Please design the cover that finishes each end of an instrument's lid. The same piece should serve left and right.

- It lies against the lid's flat end, 106 wide and 16 high, and below that against the housing's end plate, which is flush with it. Its top is flush with the lid's.
- On the end plate, 24.5 under the lid's top and 32 in front of the middle, a screw head on a 15 mm washer stands out 4. The lid is lowered past it with the new pieces already on.
- Below it sits another cap, whose upper edge is 59 under the lid's top and stands out by 20.5. The new piece should not stand out further, and should lead the eye from there to the lid.
- The lid's end is 1 mm sheet with two 3.2 mm holes, 9 under the top and 42 each side of the middle. Screws come from inside; none may show.

It carries no load but a hand that leans on it. It sits near mains wiring, so it must not feed a flame. Two per machine make 800 a year, in one colour.

A crowned shell with no visible screws, 800 times a year, suits a small injection mould. The cap is symmetrical about its middle, so one cavity serves both ends. ABS of grade V0 meets the need for flame resistance.

The shell is 58.6 high, which leaves a seam of 0.4 over the lower cap at the rim. The draft of both caps opens it to about 1.2 at the face. It stands out 18.8 at the foot, 15.5 half-way and 10.5 at the top, in one arc. Walls are 2.5, and the sides have 1.5° of draft so that the piece leaves a two-plate tool which parts at the rim. The foot is open, as the lower cap hides it, and the gate sits on a side wall's foot. Through the open foot the end plate's screw head slides into the hollow, which is 12 deep where the head comes to lie.

Two bosses, 5.8 across at the rim, meet the lid's holes. Their pilots are 9.3 deep for thread-forming 3 mm screws, and end about 2.9 short of the outer face, so nothing breaks through.

The model, in build123d:

```python
"""Upper cap. HEIGHT (the lid's top), CAP_SEAM and the screws' heights count from the housing's underside.
The piece itself is drawn from its lower edge: y is up, and z points outward from the lid's end."""

from build123d import *

SIDES = (-1, 1)
DEPTH = 106
HEIGHT = 299
CAP_DEPTH = 20.5
CAP_SEAM = 240
CROWN = (18.8, 15.5, 10.5)  # depth of the upper cap at its foot, middle and top
CROWN_WALL, CROWN_DRAFT = 2.5, 1.5
CROWN_SCREWS = [(s * 42, 290) for s in SIDES]  # across from the middle, and height
UP = (Align.CENTER, Align.CENTER, Align.MIN)


def crown_body(wall):
    """The upper cap's crowned block, from its lower edge; with wall, the room inside it, which is open below."""
    tall = HEIGHT - CAP_SEAM - 0.4
    with BuildPart() as body:
        with BuildSketch():
            with Locations((0, -2 * wall)):
                Rectangle(DEPTH - 2 * wall, tall + wall, align=(Align.CENTER, Align.MIN))
        extrude(amount=CAP_DEPTH + 1, taper=CROWN_DRAFT)
        with BuildSketch(Plane.YZ):
            with BuildLine():
                foot, middle, top = [(k * tall / 2, depth - wall) for k, depth in enumerate(CROWN)]
                ThreePointArc(foot, middle, top)
                Polyline(top, (tall, 0), (-10, 0), (-10, foot[1]), foot)
            make_face()
        extrude(amount=DEPTH, both=True, mode=Mode.INTERSECT)
        fillet([e for e in body.edges() if e.center().Z > 1 and e.center().Y > 2], 0.8 if wall else 2.5)
    return body.part


def upper_cap_room():
    bosses = [(x, h - CAP_SEAM - 0.4, 0) for x, h in CROWN_SCREWS]
    with BuildPart() as room:
        add(crown_body(CROWN_WALL))
        with Locations(*bosses):
            Cone(2.9, 3.2, CAP_DEPTH, align=UP, mode=Mode.SUBTRACT)
        with Locations(*bosses):
            Cone(1.22, 1.1, 9.3, align=UP)  # pilot for a 3 mm thread-forming screw
    return room.part


with BuildPart() as cap:
    add(crown_body(0))
    add(upper_cap_room(), mode=Mode.SUBTRACT)

result = cap.part
```
